Background: inside a small submarine the battery tray can be shifted along the hull to level the vehicle. One of these pieces stands at each end of the tray, guides it and, at the front, takes the screw that moves it. Positions are from the hull's axis.

- Slides 30 mm each way on two fixed aluminium tubes of 14 mm diameter, 95 mm to each side and 48 mm below the axis.
- An M6 adjusting screw runs parallel to them, 95 mm to starboard and 28 mm below, and must both move and hold the tray.
- Stands on the tray's 2 mm floor, whose top lies 72 mm below the axis. The floor has 3.9 mm holes 62 mm to each side.
- Must pass through a round bore of 119 mm radius when the rack is drawn out.
- Tray and batteries weigh 15 kg; allow 2 g in any direction.
- Dry, no lubrication. 24 a year, one shape for both ends.

Acetal slides on aluminium without grease and takes a thread, so one plate can be bearing, nut and bracket. It is laser-cut from 12 mm sheet, then tapped and drilled.

At 2 g each tube hole carries 15 × 9.81 × 2 / 4 = 74 N. Over 14 × 12 mm that is 0.4 MPa, which hardly wears. The holes are 14.3 mm, for free sliding. The M6 thread runs through the full 12 mm and holds 294 N along the hull.

The plate is 214 mm wide and ends 18 mm below the axis, which leaves 7 mm of material above the M6 thread. Its lower corners follow a radius of 116.5 mm, 2.5 mm inside the bore it must pass; 2.9 mm remains outside the tube holes. Two 2.8 mm holes, 13 deep, rise from the lower edge for thread-forming screws through the tray's floor.

The part in build123d (millimetres):

```python
"""Tray end."""

from collections import namedtuple
from build123d import *

Bore = namedtuple("Bore", "place d depth thread full sink ream", defaults=(0, 0, 0, 0))
PITCH = {3: 0.5, 4: 0.7, 5: 0.8, 6: 1, 8: 1.25, 10: 1.5, 14: 1.5}
CORE = {3: 2.5, 4: 3.3, 5: 4.2, 6: 5, 8: 6.8, 10: 8.5, 14: 12.5}
DRILL_POINT = 0.3  # height of a 118 degree point, in diameters
SIDES = (1, -1)  # starboard, port: y points to starboard


def aft(x, y=0, z=0):
    """A place whose z points aft."""
    return Pos(x, y, z) * Location(Plane.YZ)


def fore(x, y=0, z=0):
    """A place whose z points forward."""
    return Pos(x, y, z) * Rot(0, 0, 180) * Location(Plane.YZ)


def under(x, y, z):
    """A place whose z points down."""
    return Pos(x, y, z) * Rot(180, 0, 0)


def lift(place, height):
    return place * Pos(0, 0, height)


def both(*angles):
    return [side * angle for angle in angles for side in SIDES]


def rod(place, d, low, high):
    """A cylinder on a place's z axis."""
    return Solid.make_cylinder(d / 2, high - low).moved(lift(place, low))


def cut(*tools):
    add(list(tools), mode=Mode.SUBTRACT)


def tapped(place, m, full, through=False):
    """A thread of that full depth; a blind one is drilled three pitches deeper."""
    full += 2 * PITCH[m] * through
    return Bore(place, CORE[m], full + 3 * PITCH[m], m, full)


def drill(bores):
    """Drills, taps and countersinks into the part that is being built."""
    tools = []
    for bore in bores:
        r = (bore.ream or bore.d) / 2
        mouth = max(r, bore.thread / 2)
        steps = [(bore.sink / 2, 0), (mouth, mouth - bore.sink / 2)] if bore.sink else [(mouth, 0)]
        if bore.thread:
            steps += [(mouth, -bore.full), (r, -bore.full)]
        steps += [(r, -bore.depth), (0, -bore.depth - DRILL_POINT * bore.d), (0, 0)]
        tools.append(Solid.revolve(Face(Wire.make_polygon([(u, 0, w) for u, w in steps])), 360, Axis.Z).moved(bore.place))
    cut(*tools)


GAP = 0.3
RING_BORE_R = 119
RODS = [(-50, 96), (50, 96), (-95, -48), (95, -48)]
DISC_R = RING_BORE_R - 0.5
PACK_Z = -72
TRAY_END = 12
TRIM_SCREW = (95, -28)
SPACER_D = 14
TRAY_SCREW_Y = 62
TRAY_END_HALF = 107
TRAY_END_TOP = -18
PILOT_D = 2.8
TRAY_END_BORES = [
    tapped(fore(0, *TRIM_SCREW), 6, TRAY_END, True),
    *(Bore(under(TRAY_END / 2, y, PACK_Z), PILOT_D, 13) for y in both(TRAY_SCREW_Y)),
]

with BuildPart() as end:
    with BuildSketch(Plane.YZ) as plan:
        with Locations((0, PACK_Z)):
            Rectangle(2 * TRAY_END_HALF, TRAY_END_TOP - PACK_Z, align=(Align.CENTER, Align.MIN))
        Circle(DISC_R - 2, mode=Mode.INTERSECT)
        fillet(plan.vertices(), 4)
    extrude(amount=TRAY_END)
    cut(*(rod(aft(0, y, z), SPACER_D + GAP, 0, TRAY_END) for y, z in RODS[2:]))
    drill(TRAY_END_BORES)

result = end.part
```
